Each pan of a balance hangs from a hardened knife edge that faces up. This part sits on the edge and carries the hanger.

Datum: the middle of the edge, with heights from it.
- Knife: 60° edge, 11.2 mm long, horizontal. The beam's top is 3.5 mm below.
- The part rocks 9° either way on the edge with very little friction.
- Hanger pin: 1.5 mm, square to the edge, 2.2 mm up. The hanger swings on it along the edge, 7° one way and 3.5° the other, while this part stays flat on the knife.
- The hanger's frame surrounds the part with an opening 12 mm along the edge and 5.2 mm across.
- Above, the hanger's wire passes over the part. Its underside keeps 3.75 mm from the pin's axis, falling at 38° on both sides.
- Load 3.5 N, lifted on and off daily; humid rooms.
- 400 a year.

The knife must not dent its seat, so this is O1 tool steel, cut soft, hardened and ground, then oiled against rust.

The seat is a 90° V. A 60° edge in it can rock 15° either way, more than the 9° asked. Its root is rounded to 1.5 mm, which the grinding wheel can reach and in which the edge finds the bottom by itself. The V's sides come down 1.5 mm past the edge and stay 2 mm above the beam.

The block is 5 mm wide, with 0.1 mm a side in the frame, and 6 mm high. It is 9 mm long at the seat, but its ends slope in at 20° to about 4.6 mm at the top. With square ends the top corners would lie 5 mm from the pin and strike the wire.

The pin hole is 1.7 mm, loose on the pin, so the hanger swings and the seat stays flat. Between hole and root there is 1.35 mm of steel.

The model, in OpenSCAD:

```openscad
// End bearing, drawn upside down: its seat faces up, and what the brief puts above the knife's edge lies at negative z.

$fn = 96;

BEARING_L = 9;
VEE_DEEP = 1.5;
VEE_R = 1.5;
END_BEARING_W = 5;
END_BEARING_H = 6;
END_BEARING_RAKE = 20;
PIVOT_Z = 2.2;
PIVOT_HOLE = 1.7;

eps = 0.01;

// A 90 degree V seat, the bottom of its rounded root at the origin.
module vee() {
    apex = VEE_R - VEE_R / sin(45);
    top = VEE_DEEP + eps;
    rotate([90, 0, 0])
        linear_extrude(BEARING_L + 2 * eps, center = true)
            polygon(concat(
                [[apex - top, top]],
                [for (a = [225 : 360 / $fn : 315]) [VEE_R * cos(a), VEE_R + VEE_R * sin(a)]],
                [[top - apex, top]]
            ));
}

top_y = BEARING_L / 2;
bottom_y = top_y - END_BEARING_H * tan(END_BEARING_RAKE);
bottom_z = VEE_DEEP - END_BEARING_H;

module raked() {
    rotate([90, 0, 90])
        linear_extrude(END_BEARING_W, center = true)
            polygon([[-bottom_y, bottom_z], [bottom_y, bottom_z], [top_y, VEE_DEEP], [-top_y, VEE_DEEP]]);
}

module pivot() {
    translate([0, 0, -PIVOT_Z])
        rotate([0, 90, 0])
            cylinder(d = PIVOT_HOLE, h = END_BEARING_W + 2 * eps, center = true);
}

difference() {
    raked();
    vee();
    pivot();
}
```
